- Job: carry the drive from a motor pinion to the input sleeve of a hollow reducer, round a fixed cable tube, in the base joint of an industrial arm.
- Datum: front face of the sleeve's flange, z = 0, with z toward the motor.
- Sleeve: flange 130 mm across and 13 mm thick behind z = 0, with six M6 threads on a 110 mm circle. Its own ball bearing, 125 mm from the second support, locates it both ways.
- Pinion: module 2.5, 24 teeth, 20°, 165 mm off the axis, toothed from z = -16 to +18. Ratio 4.5.
- Second support: ball bearing 75 × 95 × 10, from z = 18 to 28, free to float in the housing.
- Cable tube: 60 mm outside, right through.
- Room: housing wall at z = 20 and at 152 mm radius; the reducer's planet gears start at z = -28.
- Load: 290 N m peak, both ways, at up to 665 rpm, in grease.
- 200 a year.

The ratio and centre distance fix 108 teeth of module 2.5. At 290 N m the tooth force is 290 / 0.135 = 2.1 kN, reversing for the arm's whole life, so the flanks are hobbed in 16MnCr5 and case hardened. The teeth are 30 mm wide and stay 2 mm inside the pinion's at both ends.

A 230 mm pocket takes the sleeve's flange inside the width of the teeth. It also removes about 2.4 kg of turning mass beyond the flange and leaves 17 mm under the tooth roots. At its floor a 130 mm recess, 3 mm deep, centres the flange.

The six M6 heads are sunk 7 mm, because the housing wall is only 4 mm away. On that side a short hub carries the 75 mm bearing against a 2 mm shoulder. The bore is 64 mm, which clears the cable tube by 2 mm all round. Both seats are ground after hardening, so that the teeth run true to the two bearings.

The part in CadQuery (millimetres):

```python
"""Axis 1 centre gear. Its z = 0 is the toothed face toward the motor, at z = 16 of the brief, and its z points away from the motor."""

import math
import cadquery as cq

CLEARANCE = 6.6  # ISO 273, medium
COUNTERBORE = 11

MODULE = 2.5
GEAR_TEETH = 108
WIDTH = 30
WEB = 16
HUB_D = 75
HUB = 12
BORE = 64
SLEEVE_FLANGE_D = 130
SCREW_RADIUS = 55
GRIP = 9
BACKLASH = 0.06  # of the module, on each gear
GEAR_1_POCKET = 230
GEAR_1_BEARING = (75, 95, 10)


def polar(radius, angle):
    return radius * math.cos(math.radians(angle)), radius * math.sin(math.radians(angle))


def gear_outline(module, teeth):
    """Involute teeth of 20 degrees, one of them on +x."""
    pitch_r = module * teeth / 2
    base_r, tip_r, root_r = pitch_r * math.cos(math.radians(20)), pitch_r + module, pitch_r - 1.25 * module

    def roll(radius):
        pressure = math.acos(min(base_r / radius, 1))
        return math.degrees(math.tan(pressure) - pressure)

    half = math.degrees((math.pi / 2 - BACKLASH) * module / (2 * pitch_r)) + roll(pitch_r)
    flank = [(radius, half - roll(radius)) for radius in (root_r, (root_r + pitch_r) / 2, pitch_r, tip_r)]
    outline = cq.Workplane("XY")
    for k in range(teeth):
        middle = 360 * k / teeth
        rising, falling = ([polar(radius, middle + side * angle) for radius, angle in flank] for side in (-1, 1))
        outline = outline.lineTo(*rising[0]) if k else outline.moveTo(*rising[0])
        outline = (
            outline.spline(rising[1:], includeCurrent=True)
            .lineTo(*falling[-1])
            .spline(falling[-2::-1], includeCurrent=True)
        )
    return outline.close()


def turn(profile):
    """Revolves (radius, z) corners about z."""
    return cq.Workplane("XZ").polyline(profile).close().revolve(360, (0, 0, 0), (0, 1, 0))


# A hub for the ball bearing on one side, a seat for the reducer's input sleeve on the other.
hub_r, seat_r = HUB_D / 2 + 0.005, SLEEVE_FLANGE_D / 2
land = HUB - GEAR_1_BEARING[2]

hub = turn([
    (0, -HUB), (hub_r - 0.5, -HUB), (hub_r, 0.5 - HUB), (hub_r, -land),
    (hub_r + 1.5, -land), (hub_r + 1.5, 0), (0, 0),
])
bore = turn([
    (0, -HUB), (BORE / 2 + 0.3, -HUB), (BORE / 2, 0.3 - HUB), (BORE / 2, WEB),
    (seat_r, WEB), (seat_r, WEB + 3), (GEAR_1_POCKET / 2, WEB + 3), (GEAR_1_POCKET / 2, WIDTH), (0, WIDTH),
])

motor_face = cq.Workplane(cq.Plane(origin=(0, 0, 0), xDir=(1, 0, 0), normal=(0, 0, -1)))

result = (
    gear_outline(MODULE, GEAR_TEETH)
    .extrude(WIDTH)
    .union(hub)
    .cut(bore)
    .copyWorkplane(motor_face)
    .polarArray(SCREW_RADIUS, 0, 360, 6)
    .cboreHole(CLEARANCE, COUNTERBORE, WEB - GRIP)
)
```
